Both belt shafts of a transfer run in 6206 ball bearings (62 mm outside, 16 mm wide), and each bearing needs a seat on the inner face of a wall. One design should serve all four places: 100 a year.

Take the shaft's axis at the wall's inner face as datum.

- The bearing's inboard face lies 18 mm in from the wall.
- Two walls have a round 72 mm opening. The other two have a slot 72.1 mm high, along which the seat is moved to tension the belts.
- M8 screws come through the wall at 38 mm either way, both up and along, and reach 17 mm past its face. In the two slotted walls they stand in slots 9 mm wide, with their 13 mm heads straight on the wall's 6061.
- An M6 tensioning screw pulls horizontally at shaft height, 9 mm in from the wall.
- A rail passes 69.8 mm above the axis. A pulley's clamp turns 26 mm in from the wall.

Belt pull is up to 800 N a bearing. The wall must come off with the shaft left in place.

A flange 98 mm square and 18 mm thick is milled from 6061. It stays 20 mm below the rail and clear of the pulley's clamp.

The seat opens toward the shaft: 62.02 mm in diameter and 16.2 mm deep, with a 5.8 mm shoulder behind it bored to 56 mm. The outer ring slides in the seat, so the housing comes away with the wall and leaves the bearing on its shaft.

A spigot of 71.85 mm, 4 mm long, centres the housing in the round opening and guides it in the slot.

Four M8 threads run through the flange. Across a 9 mm slot a screw's head bears on only about 26 mm² of the wall, which yields at about 275 MPa, so each screw is tightened to 5 kN (about 8 N m) and presses with 190 MPa. At a friction of 0.15 the four hold 3 kN, well above the 800 N of belt pull, so the tension stays once they are tight.

The M6 thread for tensioning is 12 mm deep in one edge. In the two fixed places it stays empty, which costs less than a second version.

CAD program (build123d, mm):

```python
"""Bearing housing."""

import math
from functools import cache
from build123d import *

RIGHT = (1, 0, 0)
UP = (0, 0, 1)
DOWN = (0, 0, -1)
PITCH = {3: 0.5, 4: 0.7, 5: 0.8, 6: 1, 8: 1.25, 10: 1.5, 12: 1.75, 16: 2}
CORE = {3: 2.5, 4: 3.3, 5: 4.2, 6: 5, 8: 6.8, 10: 8.5, 12: 10.2, 16: 14}
DRILL_POINT = math.tan(math.radians(31))  # 118 degrees
LEAD_IN = 0.5
BEARING_D = 62
BEARING_W = 16
HOUSING = 98
HOUSING_T = 18
HOUSING_SCREW = 38
SPIGOT = 72
SPIGOT_L = 4
SPIGOT_FIT = SPIGOT - 0.15
HOUSING_SCREWS = [(x, z) for x in (-HOUSING_SCREW, HOUSING_SCREW) for z in (-HOUSING_SCREW, HOUSING_SCREW)]
TENSION_IN = HOUSING_T / 2


def turned(profile, points=((0, 0, 0),), way=UP, mode=Mode.ADD):
    """Revolves an outline of (diameter, distance along way) at each point."""
    corners = [p for k, p in enumerate(profile) if p != profile[k - 1]]
    solid = Solid.revolve(Face(Wire.make_polygon([(d / 2, 0, z) for d, z in corners])), 360, Axis.Z)
    add([Plane(p, z_dir=way).location * solid for p in points], mode=mode)


def holes(profile, points, way):
    if points:
        turned([(0, 0), *profile, (0, profile[-1][1])], points, way, Mode.SUBTRACT)


def drilled(d, depth, points, way, blind=False):
    holes([(d, 0), (d, depth)] + [(0, depth + d / 2 * DRILL_POINT)] * blind, points, way)


def reamed(d, depth, points, way, blind=False):
    holes([(d + 2 * LEAD_IN, 0), (d, LEAD_IN), (d, depth)] + [(0, depth + d / 2 * DRILL_POINT)] * blind, points, way)


def tapped(size, depth, points, way):
    """A blind thread, with the tap drill two pitches deeper."""
    floor = depth + 2 * PITCH[size]
    holes([(size, 0), (size, depth), (CORE[size], depth), (CORE[size], floor), (0, floor + CORE[size] / 2 * DRILL_POINT)], points, way)


def outline(corners):
    """A face through (x, y) or (x, y, radius) corners."""
    face = Face(Wire.make_polygon([c[:2] for c in corners]))
    for x, y, radius in (c for c in corners if len(c) == 3):
        face = face.fillet_2d(radius, [face.vertices().sort_by_distance((x, y, 0))[0]])
    return face


def octagon(half_x, half_y, corner):
    quarter = [(half_x, half_y - corner), (half_x - corner, half_y)]
    half = quarter + [(-x, y) for x, y in quarter[::-1]]
    return half + [(-x, -y) for x, y in half]


def along_z(face, z0, z1, mode=Mode.ADD):
    extrude(Plane.XY.offset(z0) * face, z1 - z0, dir=UP, mode=mode)


@cache
def make_bearing_housing():
    """The flange lies on the wall at z = 0, with the spigot in the wall's bore or slot."""
    with BuildPart() as part:
        along_z(outline(octagon(HOUSING / 2, HOUSING / 2, 4)), -HOUSING_T, 0)
        turned([(0, 0), (SPIGOT_FIT, 0), (SPIGOT_FIT, SPIGOT_L - LEAD_IN), (SPIGOT_FIT - 2 * LEAD_IN, SPIGOT_L), (0, SPIGOT_L)])
        reamed(BEARING_D + 0.02, BEARING_W + 0.2, [(0, 0, -HOUSING_T)], UP)  # the outer ring slides in, so that a wall comes off for a belt change
        drilled(BEARING_D - 6, HOUSING_T + SPIGOT_L, [(0, 0, -HOUSING_T)], UP)
        drilled(8, HOUSING_T, [(x, y, 0) for x, y in HOUSING_SCREWS], DOWN)
        tapped(6, 12, [(-HOUSING / 2, 0, -TENSION_IN)], RIGHT)  # the tension screw draws on this
    return part.part


result = make_bearing_housing()
```
